The tilting head of a glass lifter and its rocker each turn on a cross pin of this kind, 400 a year. The pin sits in 25 mm H7 holes in two steel plates, each 6 mm thick, whose outer faces are 96 mm apart. Between them turns an 82 mm long boss with a 25 mm long composite bush at each end. With the load ahead, the boss brings up to about 17 kN across the pin; with the load to one side, at most 10 kN and a twisting couple of 0.9 kN m from plate to plate. The pin must not wander out to either side, and must come out for service in the field. Tubes and cables pass 12 mm outside the plates. It works outdoors.

The couple loads one plate more than the other: 10/2 + 0.9/0.09 = 15 kN. From the plate's middle to the bush's middle is 16.5 mm, so the pin sees 248 N m. At 24.95 mm diameter that is about 160 MPa. 42CrMo4 carries it easily and, being harder than mild steel, is a firmer bed for the chrome that runs in the bushes.

It is turned and ground as one plain cylinder, 0.05 mm under the hole size, so it can be pushed out by hand. A zinc coat would keep rust off the ends, but not off the steel in the bushes: zinc is softer than mild steel and rubs away there. So the pin is hard chromed: the steel is ground to 24.91 mm, plated, and ground again to 24.95 mm, which leaves 0.02 mm of chrome. The threads are plugged in the bath, and grease under the caps keeps rust off the ends.

The length is 96 mm, flush with both plates. Each end has an M8 thread, 18 mm deep, for a screwed cap that overlaps the plate and keeps the pin in. Nothing on the pin itself needs to be wider than its hole, so it can leave to either side. The ends have 1 mm chamfers to lead it through the bushes.

The part in CadQuery (millimetres):

```python
"""Nose pin."""

import cadquery as cq

PLATE_T = 6
NOSE_Y = 42
PLAY = 0.05
BLIND = {8: (18, 22)}  # depth of thread and of hole
NOSE_WIDE = 2 * (NOSE_Y + PLATE_T)
PINS = {"Nose pin": (25, NOSE_WIDE)}  # diameter, length
PITCH = {8: 1.25}


def turned(*profile):
    """A profile of (radius, z), revolved about Z."""
    return cq.Workplane("XZ").polyline(profile).close().revolve(360, (0, 0), (0, 1))


def tap_drill(d):
    return round(d - PITCH[d] + 0.01, 1)


def tapped_end(z, way, d=8):
    core, (threaded, drilled) = tap_drill(d) / 2, BLIND[d]
    return turned((0, z), (d / 2, z), (d / 2, z + way * threaded), (core, z + way * threaded), (core, z + way * drilled), (0, z + way * (drilled + d / 4)))


def pin_profile(name):
    r, half = (PINS[name][0] - PLAY) / 2, PINS[name][1] / 2
    return [(r - 1, -half), (r, 1 - half), (r, half - 1), (r - 1, half)]


name = "Nose pin"  # hard chromed, 0.02 thick; its diameter is that over the chrome

half = PINS[name][1] / 2
part = turned((0, -half), *pin_profile(name), (0, half))
for way in (-1, 1):
    part = part.cut(tapped_end(-way * half, way))

result = part
```
